This pinion takes the drive of a robot's base motor, up to 75 N m and 4,000 rpm in both directions, to a 90-tooth spur gear of module 2.5 whose axis lies 135 mm away, for a 5:1 reduction. Measured from the shoulder of the motor shaft, the shaft is 35 mm in diameter and 71 mm long with a 10 mm wide key and an M8 thread in its end; a 55 × 80 × 13 mm ball bearing sits from 81 to 94 mm, and the large gear's teeth run from 122 to 147 mm. The pinion goes in with the motor through the bearing's 80 mm seat, runs in grease, and is needed 200 times a year.

A 5:1 ratio against 90 teeth gives 18 teeth, with a tip diameter of 50 mm that passes the 80 mm seat. The tooth force is 75 / 0.0225 = 3.3 kN and reverses all day, so I take 16MnCr5, hobbed and case-hardened, with flanks, bore and bearing seat ground afterwards.

The teeth run from 121 to 149 mm and overlap the mating gear at both ends. Between bearing and teeth the neck is 36 mm, just under the 38.75 mm root, so the hob runs out freely. Bending there is about 32 MPa next to the bearing.

A 62 mm hub ends at 81 mm and is the bearing's shoulder. The bore is 35.02 mm in diameter over the shaft's 71 mm and 76 mm deep in all, 5 mm deeper than the shaft is long. An M8 screw through a 9 mm hole from the toothed end can therefore draw the hub hard against the motor's shoulder, while the key carries the torque.

In a plain bore the keyway could not be slotted: it would stop in solid metal at 72 mm, 4 mm short of the bore's floor, and leave the tool no run-out. The bore therefore ends in a recess 44 mm in diameter from 71 to 76 mm, turned before the keyway is cut. It clears the keyway's corners, which reach 42.8 mm across, and leaves the hub a 9 mm wall.

CAD program (build123d, mm):

```python
"""J1 pinion."""

import math
from typing import NamedTuple
from build123d import *

ORIGIN, X, Y, Z = Vector(), Vector(1, 0, 0), Vector(0, 1, 0), Vector(0, 0, 1)
PITCH = {3: 0.5, 4: 0.7, 5: 0.8, 6: 1, 8: 1.25, 10: 1.5, 12: 1.75, 16: 2, 20: 2.5}  # ISO 261 coarse
KEY = {19: (6, 6, 3.5, 2.8), 22: (6, 6, 3.5, 2.8), 35: (10, 8, 5, 3.3)}  # DIN 6885: width, height, depth in shaft, in hub
STOCK = 3
LEAD_IN = 0.5
DRILL_POINT = 140
HOLE_BREAK = 0.3
BEARING_FIT = 0.01


class Bore(NamedTuple):
    """A round seat from its mouth inward; way points out of the metal. The mouth of a fit is always broken."""
    at: Vector
    way: Vector
    d: float
    depth: float
    fit: bool = True
    broken: bool = False


class Facing(NamedTuple):
    """A flat seat inside an outline, cut down from high above it. island: a spigot that stays. broken: its rim is chamfered."""
    at: Vector
    way: Vector
    corners: tuple
    high: float = STOCK + 1
    island: float = 0
    broken: bool = False


class Holes(NamedTuple):
    """Equal holes: "drill", "tap", "ream", "gauge" (reamed down to the drill's point), or "flat" for a counterbore. broken: their mouths are countersunk."""
    spots: tuple
    way: Vector
    d: float
    depth: float
    kind: str = "drill"
    pitch: float = 0
    point: float = DRILL_POINT
    broken: bool = False

    @property
    def lead(self):
        return self.pitch or PITCH[self.d]

    @property
    def core(self):
        """Diameter and depth of the drilled hole."""
        if self.kind == "tap":
            return round((self.d - self.lead) * 10 + 0.01) / 10, self.depth + math.ceil(2 * self.lead)
        return (self.d - 0.3, self.depth + (self.kind == "ream")) if self.kind in ("ream", "gauge") else (self.d, self.depth)


class Turned(NamedTuple):
    """Steps (diameter, ends at z) from z = 0, outside and inside."""
    outer: tuple
    inner: tuple = ()

    @property
    def length(self):
        return self.outer[-1][1]

    @property
    def volume(self):
        swept = lambda steps: sum(math.pi / 4 * d * d * (to - begin) for (d, to), (_, begin) in zip(steps, ((0, 0), *steps)))
        return swept(self.outer) - swept(self.inner)


class Gear(NamedTuple):
    module: float
    teeth: int
    backlash: float = 0.06

    @property
    def tip(self):
        return self.module * (self.teeth + 2)


class Bearing(NamedTuple):
    """proud: how far the inner ring stands out of the outer one on each side."""
    name: str
    bore: float
    outside: float
    width: float
    grams: int
    proud: float = 0


def plane(at, way):
    """Its x lies along X, or along Y if it faces X."""
    return Plane(at, Y if abs(way.X) > 0.9 else X - way * way.X, way)


def place(at, way, turn=0):
    return plane(at, way).location * Rot(0, 0, turn)


def disc(d):
    return ((0, 0, d / 2),)


def filleted(points):
    """The corner circles of a polygon (u, v, radius) that runs counter-clockwise."""
    corners = []
    for before, (u, v, r), after in zip(points[-1:] + points[:-1], points, points[1:] + points[:1]):
        a, b = (Vector(*before[:2]) - Vector(u, v)).normalized(), (Vector(*after[:2]) - Vector(u, v)).normalized()
        centre = Vector(u, v) + (a + b).normalized() * r / math.sin(math.acos(a.dot(b)) / 2)
        corners.append((centre.X, centre.Y, math.copysign(r, b.cross(a).Z)))
    return tuple(corners)


class Motor(NamedTuple):
    """The flange face is z = 0 and the shaft points to +z. sockets: (place, way, thread) for power and for the encoder."""
    name: str
    side: float
    notch: float
    length: float
    flange: float
    spigot: float
    bolt_circle: float
    screw: int
    shaft: float
    shoulder: float
    shaft_length: float
    key_length: float
    end_screw: int
    sockets: tuple
    kg: float


MAIN_MOTOR = Motor("AC servo motor 5 kW 400 V 24 N m, peak 75 N m, 4000 rpm, with oil seal, 24 V brake 42 N m and 17-bit absolute encoder",
                   180, 45, 330, 20, 114.3, 200, 12, 35, 8, 79, 63, 8, ((Vector(90, 0, -95), X, 40), (Vector(0, -70, -305), -Y, 17)), 26)
PINION_BEARING = Bearing("ball bearing 6911-2RS", 55, 80, 13, 190)
J1_PINION = Gear(2.5, 18)
J1_PINION_BLANK = Turned(((62, 81), (PINION_BEARING.bore + BEARING_FIT, 94), (36, 121), (J1_PINION.tip, 149)), ((MAIN_MOTOR.shaft + 0.02, 71), (44, 76), (9, 149)))  # the bore ends in a recess for the slotting tool


def tangents(corners):
    """For each circle (u, v, r) of a counter-clockwise outline, the outward angles where it begins and ends; r < 0 is hollow."""
    leaving = [math.atan2(b[1] - a[1], b[0] - a[0]) - math.acos(round((a[2] - b[2]) / math.dist(a[:2], b[:2]), 11)) for a, b in zip(corners, corners[1:] + corners[:1])]
    return list(zip(leaving[-1:] + leaving[:-1], leaving))


def on_corner(corner, angle):
    return corner[0] + corner[2] * math.cos(angle), corner[1] + corner[2] * math.sin(angle)


def sweep_of(corner, begin, end):
    return (end - begin) % math.tau if corner[2] >= 0 else -((begin - end) % math.tau)


def outline(corners):
    """Arcs on the corner circles, joined by their tangents."""
    if len(corners) == 1:
        return Wire.make_circle(corners[0][2], Plane((*corners[0][:2], 0)))
    edges, angles = [], tangents(corners)
    for corner, following, (begin, end) in zip(corners, corners[1:] + corners[:1], angles):
        if corner[2]:
            edges.append(Edge.make_three_point_arc(*(on_corner(corner, begin + sweep_of(corner, begin, end) * t) for t in (0, 0.5, 1))))
        if math.dist(on_corner(corner, end), on_corner(following, end)) > 1e-6:
            edges.append(Edge.make_line(on_corner(corner, end), on_corner(following, end)))
    return Wire(edges)


def sketch(corners, on=Plane.XY):
    return on * Face(outline(corners))


def spun(points, at=ORIGIN, way=Z):
    """The half section (radius, height[, corner radius]) revolved about way."""
    return Solid.revolve(sketch(filleted([(*point, 0)[:3] for point in points]), Plane.XZ), 360, Axis.Z).moved(place(at, way))


def is_groove(steps, k, way=1):
    return 0 < k < len(steps) - 1 and way * steps[k - 1][0] > way * steps[k][0] < way * steps[k + 1][0]


def stepped(steps, way=1, edge=LEAD_IN):
    """The line (radius, z) along turned steps, with each standing corner chamfered; way is 1 outside and -1 in a bore."""
    points, z = [], 0
    for k, (d, to) in enumerate(steps):
        r = d / 2
        proud = [d > 15 and (j in (-1, len(steps)) or way * (d - steps[j][0]) > 2.2 * edge and not is_groove(steps, j, way)) for j in (k - 1, k + 1)]
        points += [(r - way * edge, z), (r, z + edge)] if proud[0] else [(r, z)]
        points += [(r, to - edge), (r - way * edge, to)] if proud[1] else [(r, to)]
        z = to
    return points


def half_section(sizes, start=0):
    points = stepped(sizes.outer) + stepped(sizes.inner or ((0, sizes.length),), -1)[::-1]
    return Face(Wire.make_polygon([(r, 0, start + z) for r, z in points]))


def cutter(cut):
    """The solids that a bore, a facing or a set of holes takes away."""
    if isinstance(cut, Facing):
        face = Face(outline(cut.corners), [outline(disc(cut.island))] if cut.island else [])
        return [Solid.extrude(plane(cut.at, cut.way) * face, cut.way * cut.high)]
    r = cut.d / 2
    if isinstance(cut, Bore):
        mouth = [(r, -LEAD_IN), (r + LEAD_IN, 0), (0, 0)] if cut.fit or cut.broken else [(r, 0), (0, 0)]
        return [spun([(0, -cut.depth), (r, -cut.depth), *mouth], cut.at, cut.way)]
    core, deep = cut.core
    point = 0 if cut.kind == "flat" or core > 25 else core / 2 / math.tan(math.radians(cut.point / 2))
    wall = [(core / 2, -cut.depth)] * (deep > cut.depth) + [(r, -cut.depth)] * (core < cut.d)
    mouth = [(r, -HOLE_BREAK), (r + HOLE_BREAK + 1, 1)] if cut.broken else [(r, 1)]
    return [spun([(0, -deep - point), (core / 2, -deep), *wall, *mouth, (0, 1)], spot, cut.way) for spot in cut.spots]


def machine(cuts):
    """Takes the cuts out of the part that is being built."""
    for kinds in ((Facing, Bore), Holes):
        if solids := [solid for cut in cuts if isinstance(cut, kinds) for solid in cutter(cut)]:
            add(solids, mode=Mode.SUBTRACT)


def flank(module, teeth, backlash):
    """Half the angle of an involute tooth, at radii from root to tip."""
    pitch = module * teeth / 2
    base, root, involute = pitch * math.cos(math.radians(20)), pitch - 1.25 * module, lambda a: math.tan(a) - a
    half = lambda r: (math.pi * module / 2 - backlash) / 2 / pitch + involute(math.radians(20)) - involute(math.acos(min(base / r, 1)))
    start = max(base, root)
    return [(root, half(start))] * (root < base) + [(r, half(r)) for r in (start + (pitch + module - start) * k / 4 for k in range(5))]


def gear_sketch(gear):
    """One tooth stands on +x."""
    side, edges, step = flank(*gear), [], math.tau / gear.teeth
    at = lambda r, a: (r * math.cos(a), r * math.sin(a))
    for k in range(gear.teeth):
        up, down = [at(r, k * step - a) for r, a in side], [at(r, k * step + a) for r, a in side]
        for line in (up, down):
            edges += [Edge.make_line(*line[:2])] * (len(line) > 5) + [Edge.make_spline([Vector(p) for p in line[-5:]])]
        edges += [Edge.make_three_point_arc(up[-1], at(side[-1][0], k * step), down[-1]),
                  Edge.make_three_point_arc(down[0], at(side[0][0], (k + 0.5) * step), at(side[0][0], (k + 1) * step - side[0][1]))]
    return Face(Wire(edges))


def keyway(shaft, start, end):
    wide, _, _, deep = KEY[shaft]
    return Solid.make_box(shaft / 2 + deep, wide, end - start, Plane((0, -wide / 2, start)))


blank = J1_PINION_BLANK
gear = J1_PINION
start = J1_PINION_BLANK.outer[-2][1]
end = J1_PINION_BLANK.length
cuts = ()
keyed = MAIN_MOTOR.shaft

with BuildPart() as piece:
    revolve(half_section(blank), Axis.Z)
    gaps = Face(outline(disc(gear.tip + 4)), [gear_sketch(gear).outer_wire()])
    extrude(gaps.moved(Pos(0, 0, start)), end - start, dir=Z, mode=Mode.SUBTRACT)
    if keyed:
        add(keyway(keyed, 0, blank.inner[0][1] + 1), mode=Mode.SUBTRACT)  # it runs out into the recess
    machine(cuts)

result = piece.part
```
